A drone's emergency stop button hangs under its tail and faces aft. This piece carries the button on a fin that comes down through the tail's skin. In mm, measured forward from the face that the button's bezel rests on, and up or down from the button's axis:

- Fin: plywood 3 thick, on the centre line, from 46 to 70 forward. It comes down to 11 below the axis.
- The tail's underside is 13 above the axis at the fin.
- Button: M16 x 1 bush, 12 long; the body reaches 28 forward. Its nut is 19 across flats and 4 thick, and sits on the inside.
- The leads leave the body in front and turn up into the tail.
- Someone in a hurry hits it: allow 200 N straight forward.
- Rain must run out.
- 100 a year are needed.

The blow has to reach the fin without peeling a joint. I make the front of the seat a fork that straddles the fin, with the bottom of its slot against the fin's rear edge. The 200 N then pushes wood directly, on 3 x 22 mm, or 3 MPa. The fork's inner faces give over 1,000 mm² of glue to hold it there.

Behind the fork is a bay 38 mm long and 23 mm wide, open above and below. The nut fits with a flat toward each side wall, and a 2 mm blade slipped in beside it holds it while the button's body is turned. The leads go up through the open top and rain falls out below.

The rear wall is 4 mm thick with a 16.4 mm hole, and leaves 4 mm of the bush's thread beyond the nut. The side walls run free for 32 mm and can sway sideways together. At 1.6 mm, with nylon at 1,650 MPa, the pair would buckle at 2 x π² x 1,650 x (22 x 1.6³ / 12) / 32², or about 240 N, and near 160 N once the sun has taken a third of its stiffness, which is too little for the blow. So they are 2.5 mm, which raises these to about 900 and 600 N and makes the seat 28 mm wide. The seat is 22 mm high, which keeps it 2 mm below the tail at the fin.

Sintered PA12 makes this in one piece without tooling.

The part in OpenSCAD (millimetres):

```openscad
/*
Switch seat. A fork on that fin, and behind it an open bay for the button's body and nut.

y runs aft from the tail's leading edge, and z up from its chord plane: the bezel rests on the face at y = 326, and the button's axis is at z = -20.
*/

$fn = 96;

PLAY = 0.2;                       // on each side of the fin, and all round the button's bush
PLY = 3;
TAIL_CHORD = 326;
SWITCH_Z = -20;
SWITCH_BUSH = [16, 12];
SWITCH_FIN_Y = [256, 280];
SWITCH_SEAT_H = 22;
SWITCH_BAY = [23, 38];
SWITCH_WALL = 2.5;
SWITCH_PLATE = 4;

front = SWITCH_FIN_Y[0];
back = SWITCH_FIN_Y[1];
width = SWITCH_BAY[0];
length = SWITCH_BAY[1];
fork = PLY / 2 + PLAY + SWITCH_WALL;
half = width / 2 + SWITCH_WALL;
bay_from = TAIL_CHORD - SWITCH_PLATE - length;

// Closes a right-hand side with its mirror image across x = 0.
module symmetric(side) {
    polygon(concat(side, [for (i = [len(side) - 1 : -1 : 0]) [-side[i][0], side[i][1]]]));
}

module profile() {
    difference() {
        symmetric([[fork, front], [fork, back - 6], [half, bay_from + 4], [half, TAIL_CHORD]]);
        translate([-PLY / 2 - PLAY, 0])
            square([PLY + 2 * PLAY, back]);
        symmetric([[width / 2 - 5, bay_from], [width / 2, bay_from + 6], [width / 2, bay_from + length]]);
    }
}

difference() {
    translate([0, 0, SWITCH_Z])
        linear_extrude(height = SWITCH_SEAT_H, center = true)
            profile();
    translate([0, TAIL_CHORD, SWITCH_Z])
        rotate([90, 0, 0])
            cylinder(r = SWITCH_BUSH[0] / 2 + PLAY, h = 2 * SWITCH_PLATE + 1, center = true);
}
```
